A micro servo's motor drives its gear train through this pinion. Heights are from the top of the deck that the motor hangs under.
- Motor shaft 1 mm, ending at 2 mm height. The pinion must never slip on it.
- Mates at 5.6 mm centres with 46 teeth, module 0.2, 20 degrees, shift -0.7, tip 9.42 mm. That wheel moves between 0.15 and 0.9 mm height. Backlash 0.03 mm.
- Another wheel passes over the pinion's teeth at 2.35 mm.
- The motor is fitted from below with the pinion already on, through a 4 mm hole.
- 2.3 mN m at stall, 26,500 rpm, reversing.
- Our finest gear hob is module 0.3.
- 100,000 a year.

The mate's 46 teeth and the centres leave 10 for the pinion. Ten teeth would be undercut, so the profile is shifted by 0.7. That also thickens the root to 1.62 mm and leaves 0.31 mm of steel round the shaft. The tip circle of 2.6 mm passes easily through the 4 mm hole.

Module 0.2 is beyond our hobs, so I mould the pinion from 42CrMo4 powder and ream its bore.

It holds by a press fit alone, with the bore 0.015 mm under the shaft. The mesh needs only 0.6 mm of face, but I make the pinion 1.8 mm long for grip. Standing from 0.1 to 1.9 mm height, it covers all the end play of its mate and stays 0.45 mm below the wheel that passes over. Both mouths of the bore are broken by 0.05 mm, so it starts on the shaft either way up.

The model, in OpenSCAD:

```openscad
// Motor pinion. Its lower face is z = 0, which stands at 0.1 mm height over the deck.

$fn = 96;
eps = 0.01;

MOTOR_CENTRES = 5.6;
PRESSURE_ANGLE = 20;
BACKLASH = 0.03;
ROOT_ROOM = 0.08;
ROOT_ROUNDING = 0.04;
END_PLAY = 0.05;
MOTOR_PINION_L = 1.8;
MOTOR_PINION_PRESS = 0.015;
MOTOR_SHAFT_D = 1;

gear_module = 0.2;
teeth = 10;
shift = 0.7;
tip_d = 2.6;
wheel_tip_d = 9.42;
root_d = 2 * (MOTOR_CENTRES - ROOT_ROOM) - wheel_tip_d;
thinning = BACKLASH / 3;

flank_steps = 12;
root_steps = 6;

function involute(angle) = tan(angle) * 180 / PI - angle;

function polar(r, angle) = [r * cos(angle), r * sin(angle)];

// Half the angle that a tooth takes at radius r; radial under the base circle.
function half_tooth(r) =
    let (pitch_r = gear_module * teeth / 2,
         thickness = gear_module * (PI / 2 + 2 * shift * tan(PRESSURE_ANGLE)) - thinning,
         roll = acos(min(1, pitch_r * cos(PRESSURE_ANGLE) / r)))
    thickness / (2 * pitch_r) * 180 / PI + involute(PRESSURE_ANGLE) - involute(roll);

// Involute teeth with rounded roots, the first centred on +X.
module gear_outline() {
    root_r = root_d / 2;
    tip_r = tip_d / 2;
    step = 360 / teeth;
    foot_r = root_r + ROOT_ROUNDING;
    base_r = gear_module * teeth / 2 * cos(PRESSURE_ANGLE);
    start_r = max(foot_r, base_r);
    radii = [for (k = [0:flank_steps]) start_r + (tip_r - start_r) * pow(k / flank_steps, 1.5)];
    foot = half_tooth(foot_r);

    // The root arc runs from foot to foot and touches the root circle midway.
    half_gap = foot_r * sin(step / 2 - foot);
    depth = foot_r * cos(step / 2 - foot) - root_r;
    round_r = (half_gap * half_gap + depth * depth) / (2 * depth);
    sweep = asin(half_gap / round_r);

    polygon([for (n = [0:teeth - 1]) let (turn = n * step) each [
        polar(foot_r, turn - foot),
        for (r = radii) polar(r, turn - half_tooth(r)),
        polar(tip_r, turn),
        for (k = [flank_steps:-1:0]) polar(radii[k], turn + half_tooth(radii[k])),
        polar(foot_r, turn + foot),
        for (k = [1:root_steps - 1])
            let (a = sweep * (2 * k / root_steps - 1))
            polar(root_r + round_r, turn + step / 2) + polar(round_r, turn + step / 2 + 180 - a)
    ]]);
}

bore = MOTOR_SHAFT_D - MOTOR_PINION_PRESS;

// Shaft bore, countersunk at both ends.
module shaft_hole() {
    rotate_extrude()
        polygon([
            [0, -eps],
            [bore / 2 + END_PLAY + eps, -eps],
            [bore / 2, END_PLAY],
            [bore / 2, MOTOR_PINION_L - END_PLAY],
            [bore / 2 + END_PLAY + eps, MOTOR_PINION_L + eps],
            [0, MOTOR_PINION_L + eps]
        ]);
}

difference() {
    linear_extrude(height = MOTOR_PINION_L) gear_outline();
    shaft_hole();
}
```
